Job: split one pesticide feed into six small tubes, on a greenhouse sprayer that has one such part on each side of its mast.

At the inlet end, our datum, a valve with a G1/4 male thread 10 mm long screws in. The far end takes a G1/4 plug with an 8 mm thread, so that the part can be flushed through. The six tube fittings have M8 × 1 threads 6 mm long and 10 mm hexagons that need a spanner. Three must look up and three down. Trapped air has to be let out, through M4 sealing screws.

The part lies level, its axis 31 mm from the mast's; keep 15 mm free round the mast's axis. The same part is used on both sides, turned over about its length on the second.

Pressure 15 bar, flow 3 L/min. 600 a year.

Hexagon bar gives flat seats above and below for the fittings, and two slanting faces on each side. Brass C360 is drilled and tapped quickly and needs no coating. The bar is 22 mm across flats, sawn to 88 mm; its corner stays 18 mm from the mast's axis.

An 8 mm way runs right through, where 3 L/min moves at 1 m/s. Both ends are tapped G1/4, 10.5 mm deep. The thinnest wall there is 4.4 mm, and 15 bar stresses it by about 2 MPa.

The ports are drilled straight through at 26, 44 and 62 mm, so each drilling serves one fitting above and one below. The 18 mm pitch leaves 6 mm between the hexagons' corners. The wall at the ports is 7 mm, enough for the 6 mm threads.

Four M4 bleed holes sit between and beside the ports, by turns on the upper and the lower slanting face of the side away from the mast. With all four on one face, they would look 30° downward where the part is turned over, and drain it rather than vent it, so half of the parts couldn't be vented. By turns, two look 30° upward on either side of the mast: those at 17 and 53 mm on the first, and those at 35 and 71 mm on the second. The way is straight and level, so its air can reach either pair. The other two screws stay shut.

The model, in CadQuery:

```python
"""Manifold. Along x from the valve's end. Three outlets look up and three down; of the four small screws, the two that look up let the air out."""

import math

import cadquery as cq

G14 = 13.157
G14_DRILL = 11.8
PIPE_BORE = 8
MANIFOLD_L = 88
MANIFOLD_AF = 22
PORTS = (26, 44, 62)
BLEEDS = (17, 35, 53, 71)
PORT_D = 8
MANIFOLD_ENDS = (10.5, 13)  # depths of the end threads and their holes
BLEED_WAYS = tuple(
    (0, math.cos(math.radians(a)), math.sin(math.radians(a))) for a in (30, -30)
)  # by turns, so that two holes look up when the part is turned over too


manifold = (
    cq.Workplane("YZ")
    .polygon(6, MANIFOLD_AF / math.cos(math.pi / 6))
    .circle(PIPE_BORE / 2)
    .extrude(MANIFOLD_L)
)
for end in ("<X", ">X"):
    manifold = (
        manifold.faces(end)
        .workplane(origin=(0, 0, 0))
        .cboreHole(G14_DRILL, G14, MANIFOLD_ENDS[0], MANIFOLD_ENDS[1])
    )
manifold = manifold.cut(
    cq.Workplane("XY")
    .pushPoints([(x, 0) for x in PORTS])
    .circle(PORT_D / 2)
    .extrude(MANIFOLD_AF / 2, both=True)
)
for k, x in enumerate(BLEEDS):
    plane = cq.Plane(origin=(x, 0, 0), xDir=(1, 0, 0), normal=BLEED_WAYS[k % 2])
    manifold = manifold.cut(cq.Workplane(plane).circle(4 / 2).extrude(MANIFOLD_AF / 2))

result = manifold
```
